Design the dirt basket frame of a pool cleaner, lifted out from above; 60,000 a year. It holds 1 kg of wet leaves in at least 2 litres and passes 10 m³/h. Mesh is glued inside.

Datum: inlet centre, on the basket's seat; x forward, z up.
- Inlet throat: 27.5 x 165.5 outside, 23.3 high, opening about 22 x 160.
- Guide ribs at the seat: x -54.4 to 31.9, y ±123.4, leaning out 1°, the rear ones 13.5°.
- Inlet flap: clamped by three 2.9 mm screws at x -20.5, y 0 and ±60.
- Cover: underside falls rearward at 22° from x 34, z 145. It hinges on 3 mm pins at x 39.2, z 142.8, with knuckles at y 52.7 to 59.7 each side. Its rear catch strip has its front face at x -79.2, with a window 8 wide from z 78.8 up.

Lifted by the cover, it weighs 15 N.

Volume comes first. With 0.4 mm to the guides and walls that lean as they do, the frame holds about 2.6 litres after the inlet's share. The leaning walls also let it find its seat.

The floor rises in a collar, 52.5 x 176 and 26 high, that drops over the throat. It reaches further back than the throat, because the flap's screw bosses need room there.

Moulded ABS, 2.4 mm thick, is tough enough and glues well to the mesh. More than half of each wall is window: eight in front, eight behind and four a side, about 500 cm² for the water, with 6 mm bars between.

Hinge lugs stand just outside the cover's knuckles, with 2.97 mm holes that grip the pins. At the rear a 4 mm wide beak enters the catch's window by 1 mm. Four slides form windows, beak and pin holes.

The model, in CadQuery:

```python
"""Basket: x forward, z up. The brief's datum, the inlet's centre on the seat, lies at (-70, 0, 21) here."""

from math import cos, radians, tan
import cadquery as cq

SIDES = (-1, 1)  # right, left
DRAFT = 0.7
SMALL = (2.3, 3.3, 6.4)
LATCH_PIN_SIZE = (3, 16)
INLET_X = -70
INLET_L = 22
INLET_W = 160
BASKET_Z, BASKET_WALL, BASKET_HALF, BASKET_FRONT, BASKET_REAR = 21, 2.4, 123, -38.5, -124
BASKET_RIM = 166
BASKET_SLOPE = 22
BASKET_RAKE = 13.5
BAR = 9
COLLAR = (-99, -46.5, 176)
COLLAR_TOP = 47
FLAP_SCREWS = (-60, 0, 60)
FLAP_X = -90.5
TOP_BAR = 15
FLIP_AT = (4, -4)
FLIP_Y = 67
FLIP_W = 7
CATCH_X = -149.2
CATCH_Z = 100
CATCH_LAP = 1
BEAK_W = 4


def slope(angle):
    return tan(radians(angle))


def pad(at, way, w, l, h, r=0, draft=DRAFT):
    """A rib, block or pocket that narrows along its way; w lies along x, or along y if the way is x."""
    foot = cq.Sketch().rect(w, l)
    if r:
        foot = foot.vertices().fillet(r).reset()
    plane = cq.Plane(origin=at, xDir=(0, 1, 0) if way[0] else (1, 0, 0), normal=way)
    return cq.Workplane(plane).placeSketch(foot).extrude(h, taper=draft)


def across(corners, y0, y1):
    """A side outline (x, z) drawn out from y0 to y1."""
    return cq.Workplane("XZ", origin=(0, y0, 0)).polyline(corners).close().extrude(y0 - y1)


BASKET_TOP = cq.Plane(
    origin=(BASKET_FRONT + (BASKET_RIM - BASKET_Z) * slope(1), 0, BASKET_RIM),
    xDir=(1, 0, slope(BASKET_SLOPE)),
    normal=(-slope(BASKET_SLOPE), 0, 1),
)


def basket_side(inset, top):
    """The corners (x, z) of the side outline, inset from the walls and top from the rim."""
    rise = slope(BASKET_SLOPE)
    rim = BASKET_RIM - BASKET_Z - top / cos(radians(BASKET_SLOPE))

    def wall_ends(foot, lean):
        h = (rim + (foot - BASKET_TOP.origin.x) * rise) / (1 - lean * rise)
        return [(foot + z * lean, BASKET_Z + z) for z in (inset, h)]

    rear = wall_ends(BASKET_REAR + inset / cos(radians(BASKET_RAKE)), -slope(BASKET_RAKE))
    front = wall_ends(BASKET_FRONT - inset / cos(radians(1)), slope(1))
    return [rear[0], front[0], front[1], rear[1]]


def basket_body(inset):
    front = [(s * (BASKET_HALF - inset + h * slope(1)), BASKET_Z + h) for s in SIDES for h in (-1, 200)[::s]]
    return (
        across(basket_side(inset, -5 * bool(inset)), -200, 200)
        .intersect(cq.Workplane("YZ", origin=(-200, 0, 0)).polyline(front).close().extrude(200))
        .edges()
        .filter(lambda e: abs(e.tangentAt(0.5).z) > 0.9)
        .fillet(5 - inset)
    )


def panes(half, columns):
    """(from, to) of the windows in a row that is 2 x half wide."""
    step = (2 * half + BAR - 3) / columns
    return [(-half + k * step, -half + (k + 1) * step - BAR + 3) for k in range(columns)]


def wall(z):
    return BASKET_REAR - (z - BASKET_Z) * slope(BASKET_RAKE) + 1


FLIP_AXIS = BASKET_TOP.toWorldCoords((FLIP_AT[0], 0, FLIP_AT[1]))

x0, x1, width = COLLAR

windows = [
    cq.Workplane(origin=(x, y0, z0)).box(45, y1 - y0, z1 - z0, centered=False)
    for y0, y1 in panes(BASKET_HALF - BAR - 1, 4)
    for x, rows in (
        (BASKET_FRONT - 5, ((32, 90), (96, 154))),
        (BASKET_REAR + 5 - 45, ((32, 68), (74, 108))),
    )
    for z0, z1 in rows
]
bars = (
    cq.Workplane(origin=(-91, 0, 100)).box(6, 400, 200)
    .union(cq.Workplane(origin=(-100, 0, 79)).box(200, 400, 6))
)
windows += [
    across(basket_side(BAR + 1, TOP_BAR), s * (BASKET_HALF - 4), s * (BASKET_HALF + 5)).cut(bars)
    for s in SIDES
]

below_top = cq.Workplane(BASKET_TOP).rect(1000, 1000).extrude(-500)
tip = CATCH_X - CATCH_LAP
beak = across(
    [(wall(CATCH_Z), CATCH_Z), (tip, CATCH_Z), (tip, CATCH_Z + 1), (wall(CATCH_Z + 12), CATCH_Z + 12)],
    -BEAK_W,
    BEAK_W,
).intersect(pad((wall(CATCH_Z), 0, CATCH_Z), (-1, 0, 0), BEAK_W, 40, 12))

part = basket_body(0).union(beak)
for s in SIDES:
    lug = pad(
        (FLIP_AXIS.x - 1.5, s * (FLIP_Y - FLIP_W / 2), FLIP_AXIS.z + 3.5), (0, 0, -1), 10, FLIP_W, 7
    )
    part = part.union(lug.intersect(below_top))

part = part.cut(basket_body(BASKET_WALL))
for s in SIDES:
    pin = (
        cq.Workplane("XZ", origin=(FLIP_AXIS.x, s * FLIP_Y, FLIP_AXIS.z))
        .circle((LATCH_PIN_SIZE[0] - 0.03) / 2)
        .extrude(s * FLIP_W)
    )
    part = part.cut(pin)
for window in windows:
    part = part.cut(window)

# collar over the inlet throat
part = part.union(
    pad(((x0 + x1) / 2, 0, BASKET_Z + 1), (0, 0, 1), x1 - x0, width, COLLAR_TOP - BASKET_Z - 1, 7)
).cut(
    pad(
        ((x0 + x1) / 2, 0, BASKET_Z),
        (0, 0, 1),
        x1 - x0 - 2 * BASKET_WALL,
        width - 2 * BASKET_WALL,
        COLLAR_TOP - BASKET_Z - BASKET_WALL,
        4.6,
    )
)
for y in FLAP_SCREWS:
    boss = cq.Solid.makeCone(
        SMALL[2] / 2,
        SMALL[2] / 2 - 8 * slope(DRAFT),
        8,
        cq.Vector(FLAP_X, y, COLLAR_TOP - 1),
        cq.Vector(0, 0, -1),
    )
    part = part.union(cq.Workplane(obj=boss))

screw_holes = (
    cq.Workplane(origin=(0, 0, COLLAR_TOP))
    .pushPoints([(FLAP_X, y) for y in FLAP_SCREWS])
    .circle(SMALL[0] / 2)
    .extrude(-10)
)
part = part.cut(pad((INLET_X, 0, COLLAR_TOP - 4), (0, 0, 1), INLET_L, INLET_W, 5, 4, 0)).cut(screw_holes)

result = part
```
